After three contacts are crimped to a mains cord, this part shuts the rear of their housing before PVC is moulded round it. Datum: z from the connector's face to the cord, y towards earth; poles at (±7, -2) and (0, 2).

- Chamber mouths at z = 22: 4.9 mm wide, y = -2.8 to 1.5 about each pole, 0.3 mm corners, 0.5° draft. Melt must stay out.
- Each contact's box ends at z = 19 and pushes back with up to 17 N.
- Each contact leaves through a neck of 0.6 mm strip, folded like an arch: 2.8 mm inside, crown at y = 3, edges at y = 1.5 about its pole. The wires are already on.
- The housing's rear, at z = 22, is 21 x 13.7 mm with 2.2 mm outer corners, but only 7.8 mm wide above y = 3. A trench 6.2 mm wide runs along its underside, roof at y = -2.2.
- The housing offers a catch at x = 0: 3.6 mm wide, underside at y = -2.8, front edge at z = 13.
- Crimps end at z = 28.6. Stray strands from the outer two mustn't reach the grip's sides.
- Room behind z = 24: 21 x 12.8 mm to z = 30, then 19 x 12.8 mm to z = 36, below the cores (y = -1.5).
- V-0; 500,000 a year.

Because the wires are already on, the cover can't be threaded over them. Its 1.5 mm flange has three notches open towards earth, so it slides under the necks from the other side.

Three stoppers reach in to z = 19 and back up the contacts: 17 N on about 4.8 mm² of strip edge is 3.5 MPa. They share the chambers' draft and leave 0.02 mm a side over 3 mm, too narrow for much melt to pass. A tongue above each stopper fills the hollow neck.

The latch arm is 1.1 mm thick, and its barb rides about 0.57 mm over the catch at 9.6 mm from the root. Strain is 1.5 x 1.1 x 0.57 / 9.6² = 1.0%, which PA6-GF30 V0 should take once.

Two shields, 1.2 mm thick, run to z = 30 beside the outer crimps. Two ribs, 11 mm long, steady the insert in the grip and displace PVC. The whole is injection moulded along z, with a slot through the flange for the steel that forms the barb.

CAD program (FreeCAD, mm):

```python
"""Housing cover. It is laid under the crimped contacts' necks; its three stoppers shut the chambers against the melt."""

import math

import FreeCAD as App
import Part
from FreeCAD import Vector

DRAFT = 0.5
PITCH, EARTH_OFF = 14, 4
POLES = [(-PITCH / 2, -EARTH_OFF / 2), (PITCH / 2, -EARTH_OFF / 2), (0, EARTH_OFF / 2)]
STRIP, BEND_R = 0.6, 1.1
BOX_W, BOX_TOP, BOX_Z = 2.8, 3, (12.7, 19)  # inside width, inside top, from and to
NECK_Y = 1.5
HOUSING_W, HOUSING_H, HOUSING_R, INNER_R = 21, 13.7, 2.2, 0.8  # at its rear
HOUSING_Z = (1.3, 22)
TOWER_W, EAVES_Y = 7.8, 3
TRENCH_W = 6.2  # it leads the melt to the face, so that the pressure stands on both ends
CHAMBER_W, CHAMBER_FLOOR, CHAMBER_R = 4.9, -2.8, 0.3  # at the mouth
CATCH_W, CATCH_Y, CATCH_Z = 3.6, -2.8, 13
SEAL, PLAY = 0.02, 0.1  # a side: where the melt must stay out, and elsewhere
FLANGE_T = 1.5
SHIELD, SHIELD_L, SHIELD_AT = (3.9, 1.2), 6.5, (9.8, 0)
RIB, RIB_L, RIB_AT = (4.2, 1.6), 11, (4, -4)
LATCH_W, LATCH_T, BARB, BARB_L, BARB_RAMP = 3, 1, 0.55, 2, (0.7, 1.4)


def rounded_wire(arcs, radius, z):
    """Arcs, each given as (x, y, from angle, to angle), joined by straight lines."""
    curves = [Part.makeCircle(radius, Vector(x, y, z), Vector(0, 0, 1), a, b) for x, y, a, b in arcs]
    edges = []
    for curve, following in zip(curves, curves[1:] + curves[:1]):
        start = curve.valueAt(curve.LastParameter)
        end = following.valueAt(following.FirstParameter)
        edges += [curve, Part.makeLine(start, end)]
    return Part.Wire(edges)


def drafted_round(arcs, radius, length):
    """A rounded section, narrowing from z = 0 to z = length."""
    end_radius = radius - abs(length) * math.tan(math.radians(DRAFT))
    return Part.makeLoft([rounded_wire(arcs, radius, 0), rounded_wire(arcs, end_radius, length)], True, True)


def drafted_block(width, height, length):
    """A rectangular section, narrowing from z = 0 to z = length."""
    wires = []
    for z in (0, length):
        inset = abs(z) * math.tan(math.radians(DRAFT))
        x, y = width / 2 - inset, height / 2 - inset
        corners = [(-x, -y), (x, -y), (x, y), (-x, y), (-x, -y)]
        wires.append(Part.makePolygon([Vector(px, py, z) for px, py in corners]))
    return Part.makeLoft(wires, True, True)


def arch(t, edge, width=BOX_W, radius=BEND_R):
    """The inside of the contact's folded back, grown by t, down to y = edge."""
    top = BOX_TOP + t
    x, r = width / 2 + t, radius + t
    right = Part.makeCircle(r, Vector(x - r, top - r, 0), Vector(0, 0, 1), 0, 90)
    roof = Part.makeLine(Vector(x - r, top, 0), Vector(r - x, top, 0))
    left = Part.makeCircle(r, Vector(r - x, top - r, 0), Vector(0, 0, 1), 90, 180)
    sides = Part.makePolygon(
        [Vector(-x, top - r, 0), Vector(-x, edge, 0), Vector(x, edge, 0), Vector(x, top - r, 0)]
    )
    return Part.Face(Part.Wire([right, roof, left] + sides.Edges))


def housing_block(trench_y, length):
    """An even wall round the three chambers, with a trench under the middle one."""
    x, y = HOUSING_W / 2, HOUSING_H / 2
    half = [(TRENCH_W / 2, trench_y), (TRENCH_W / 2, -y), (x, -y), (x, EAVES_Y), (TOWER_W / 2, EAVES_Y), (TOWER_W / 2, y)]
    outline = half + [(-px, py) for px, py in reversed(half)] + half[:1]
    wire = Part.makePolygon([Vector(px, py, HOUSING_Z[1]) for px, py in outline])
    block = Part.Face(wire).extrude(Vector(0, 0, length))

    def upright_edges(outer):
        edges = []
        for edge in block.Edges:
            middle = edge.CenterOfMass
            is_outer = abs(middle.x) > x - 0.001 or middle.y > y - 0.001
            if abs(edge.tangentAt(edge.FirstParameter).z) > 0.999 and is_outer == outer:
                edges.append(edge)
        return edges

    block = block.makeFillet(INNER_R, upright_edges(False))
    return block.makeFillet(HOUSING_R, upright_edges(True))


def chambers(z, play=0):
    """From their mouths in to z."""
    radius = CHAMBER_R - play
    cx = CHAMBER_W / 2 - play - radius
    cy = (NECK_Y - CHAMBER_FLOOR) / 2 - play - radius
    arcs = [(cx, cy, 0, 90), (-cx, cy, 90, 180), (-cx, -cy, 180, 270), (cx, -cy, 270, 360)]
    chamber = drafted_round(arcs, radius, z - HOUSING_Z[1])
    return [chamber.translated(Vector(x, y + (CHAMBER_FLOOR + NECK_Y) / 2, HOUSING_Z[1])) for x, y in POLES]


def barb_window():
    """The way from the rear, through the flange and over the latch, to its barb."""
    length = HOUSING_Z[1] + FLANGE_T - CATCH_Z + PLAY
    grow = length * math.tan(math.radians(DRAFT))
    window = drafted_block(CATCH_W + 2 * grow, LATCH_T + 2 * grow, -length)
    return window.translated(Vector(0, CATCH_Y + LATCH_T / 2, HOUSING_Z[1] + FLANGE_T))


front, rear = HOUSING_Z[1], HOUSING_Z[1] + FLANGE_T

notch_w = BOX_W + 2 * (STRIP + PLAY)
notches = [  # a notch for each neck
    Part.makeBox(notch_w, HOUSING_H, FLANGE_T, Vector(x - notch_w / 2, y + NECK_Y - SEAL, front))
    for x, y in POLES
]
cover = housing_block(CATCH_Y - 2 * LATCH_T, FLANGE_T)
for notch in notches:
    cover = cover.cut(notch)
cover = cover.multiFuse(chambers(BOX_Z[1], SEAL))

tongue = arch(-SEAL, 0).extrude(Vector(0, 0, BOX_Z[1] - rear))
tongues = [tongue.translated(Vector(x, y, rear)) for x, y in POLES]  # a tongue fills each neck
cover = cover.multiFuse(tongues)

# Shields keep a stray live strand from the grip's skin; ribs steady the insert in the grip and core out the PVC
for section, length, (x, y) in ((SHIELD, SHIELD_L, SHIELD_AT), (RIB, RIB_L, RIB_AT)):
    cy = (section[0] - section[1]) / 2
    slot = drafted_round([(0, cy, 0, 180), (0, -cy, 180, 360)], section[1] / 2, length)
    cover = cover.multiFuse([slot.translated(Vector(px, y, rear)) for px in (x, -x)])

latch_top, latch_h = CATCH_Y + BARB + PLAY, LATCH_T + BARB + 3 * PLAY
tip = CATCH_Z - BARB_L
latch = drafted_block(LATCH_W, latch_h, tip - front).translated(Vector(0, latch_top - latch_h / 2, front))
slope = math.tan(math.radians(DRAFT))
tip_y = latch_top - (front - tip) * slope
ramp_y = tip_y + BARB_RAMP[1] * slope
ramp_points = [(tip_y - BARB_RAMP[0], tip), (ramp_y, tip), (ramp_y, tip + BARB_RAMP[1])]
ramp_wire = Part.makePolygon([Vector(-LATCH_W, y, z) for y, z in ramp_points + ramp_points[:1]])
ramp = Part.Face(ramp_wire).extrude(Vector(2 * LATCH_W, 0, 0))
cover = cover.fuse(latch.cut(ramp)).cut(barb_window())

result = cover.removeSplitter()
Part.show(result)
```
